A breaker's main shaft closes three poles, each through one of these cranks and a pair of links, and turns up to 43° for each of 10,000 operations. The shaft is 25 mm thick, with an 8 mm cross hole in the links' middle plane, square to the crank's arm; the links' pin turns in a bush 12 mm outside and 10 mm long, 35.5 mm from the shaft's axis, and the two links stand 10.5 mm apart. Counted from that middle plane along the shaft, a spacer sleeve must bear on the middle pole's crank at 12 mm on one side, and another crank begins at 13.5 mm on the other; the links push back with 3.4 kN, passing 1.2 mm from the shaft's axis when closed, and 4,500 cranks are made yearly.

The crank needs a long hub for the shaft and a thin arm between the links. A drop forging gives both in one blank, so only the hub's ends, the arm's faces and the holes are machined. The 6° draft stays on the sides. The steel is 42CrMo4, zinc-plated.

The hub is 24 mm long, 12 mm to each side. It therefore meets the spacer and clears the next crank by 1.5 mm, and one forging serves all three poles. At 38 mm across, it leaves 6.5 mm of wall where the cross pin goes through.

The arm is 10 mm thick, with 0.25 mm to each link. When closed, the load has a lever of only 1.2 mm, so it twists the shaft with 3400 × 0.0012 = 4 N m. Even if the full load stood square to the arm, the section beside the hub, about 26 mm deep, would see 3400 × 16.5/(10 × 26²/6) = 50 MPa.

The model, in FreeCAD:

```python
"""Pole crank."""

import math
import FreeCAD as App
import Part
from FreeCAD import Vector


def polar(centre, radius, angle):
    return (centre[0] + radius * math.cos(math.radians(angle)), centre[1] + radius * math.sin(math.radians(angle)))


def heading(start, end):
    return math.degrees(math.atan2(end[1] - start[1], end[0] - start[0])) % 360


SIDES = (-1, 1)
FORGE_DRAFT = 6
FORGE_STOCK = 1
SHAFT_D = 25
HUB_R = 19
HUB_L = 24
CRANK_T = 10
TIP_R = 11
CROSS_PIN = 8
PIN_D = 10
POLE_CRANK = 35.5
LINK_BUSH = (12, PIN_D, CRANK_T)


def lobes(z, *eyes):
    """Eyes (u, v, radius), taken anticlockwise, joined by their outer tangents."""
    corners = []
    for a, b in zip(eyes, eyes[1:] + eyes[:1]):
        normal = heading(a, b) - math.degrees(math.acos((a[2] - b[2]) / math.dist(a[:2], b[:2])))
        corners.append((Vector(*polar(a, a[2], normal), z), Vector(*polar(b, b[2], normal), z), normal, b))
    edges = []
    for (start, end, normal, eye), after in zip(corners, corners[1:] + corners[:1]):
        middle = Vector(*polar(eye, eye[2], normal + (after[2] - normal) % 360 / 2), z)
        edges.append(Part.LineSegment(start, end).toShape())
        edges.append(Part.Arc(end, middle, after[0]).toShape())
    return Part.Wire(edges)


def round_top(blank, height):
    return blank.makeFillet(1.5, [e for e in blank.Edges if abs(e.CenterOfMass.z - height) < 1e-4])


def crank_forging(radius):
    """Drafted both ways from the parting, with stock on the faces of hub and arm."""
    slope = math.tan(math.radians(FORGE_DRAFT))

    arm_h = CRANK_T / 2 + FORGE_STOCK
    inset = arm_h * slope
    arm = Part.makeLoft([
        lobes(0, (0, 0, HUB_R - 3), (radius, 0, TIP_R)),
        lobes(arm_h, (0, 0, HUB_R - 3 - inset), (radius, 0, TIP_R - inset)),
    ], True, True)

    hub_h = HUB_L / 2 + FORGE_STOCK
    hub = Part.makeCone(HUB_R, HUB_R - hub_h * slope, hub_h)

    half = round_top(arm, arm_h).fuse(round_top(hub, hub_h)).removeSplitter()
    return half.fuse(half.mirror(Vector(0, 0, 0), Vector(0, 0, 1))).removeSplitter()


radius = POLE_CRANK
hole = LINK_BUSH[0]

piece = crank_forging(radius)
for s in SIDES:
    piece = piece.cut(Part.makeCylinder(HUB_R, 2 * FORGE_STOCK, Vector(0, 0, s * HUB_L / 2), Vector(0, 0, s)))
    middle = s * (CRANK_T / 2 + FORGE_STOCK)
    piece = piece.cut(Part.makeBox(radius, 2 * HUB_R, 2 * FORGE_STOCK, Vector(HUB_R, -HUB_R, middle - FORGE_STOCK)))
piece = piece.cut(Part.makeCylinder(SHAFT_D / 2, HUB_L, Vector(0, 0, -HUB_L / 2)))
piece = piece.cut(Part.makeCylinder(CROSS_PIN / 2, 3 * HUB_R, Vector(0, -1.5 * HUB_R, 0), Vector(0, 1, 0)))
piece = piece.cut(Part.makeCylinder(hole / 2, 2 * CRANK_T, Vector(radius, 0, -CRANK_T)))

result = piece.removeSplitter()
Part.show(result)
```
